A robot's crank turns in the foot of its lower arm on two sealed ball bearings, 120 × 150 × 16, and this piece keeps their inner rings apart. Along the axis, from the robot's middle plane, the crank's 120 mm journal runs from 62 to a shoulder at 126, against which the first bearing sits. The arm's bore ends in a shoulder at 64, which the second bearing must never touch. The bearings should stand as far apart as this allows, because they steady the crank against tilting. Their inner rings measure about 130 outside. Other bearings locate the crank along its axis, so hardly any axial load arises. One per robot, 500 a year.

Length is the one size that matters. From the journal's shoulder at 126 to the arm's at 64 there are 62 mm. Two bearings take 32, and 2 mm stay free so that the second bearing cannot rub as the crank floats. That leaves 28 mm.

The outside is 129 mm, just inside the inner rings' edge, so the ends bear on most of the ring face without reaching the seals. The bore is 120.2 and slides over the journal; the bearings do the centring, and a tighter fit would only hinder assembly.

With so little load, plain C45 turned from tube or bar is enough, and blackening keeps rust off. All corners have 0.8 mm chamfers, which lead it onto the journal.

The part in build123d (millimetres):

```python
"""Bearing spacer. z = 0 is its inner end, 82 from the robot's middle plane; z points outward to the journal's shoulder."""

from build123d import *

def grid(xs, ys):
    return [(x, y) for x in xs for y in ys]


def pair(half, middle=0):
    return middle - half, middle + half


LEAD_IN = 0.8


def turned(steps, bores=(), edge=LEAD_IN):
    """A shaft along z from (diameter, from, to) steps, less its bores, with its outside corners chamfered."""
    with BuildPart() as part:
        with BuildSketch(Plane.XZ) as section:
            for rows, mode in ((steps, Mode.ADD), (bores, Mode.SUBTRACT)):
                for d, z0, z1 in rows:
                    with Locations((0, z0)):
                        Rectangle(d / 2, z1 - z0, align=Align.MIN, mode=mode)
            face = section.face()
            corners = [v for v in section.vertices() if v.X > 0 and sum(face.is_inside((v.X + x, v.Y + y)) for x, y in grid(pair(0.01), pair(0.01))) == 1]
            corners = [v for v in corners if all(e.length > 2.1 * edge for e in section.edges() if v in e.vertices())]
            if edge and corners:
                chamfer(corners, edge)
        revolve(axis=Axis.Z)
    return part.part


outer = 129
inner = 120.2
length = 28
edge = LEAD_IN
start = 0

result = turned([(outer, start, start + length)], [(inner, start, start + length)], edge)
```
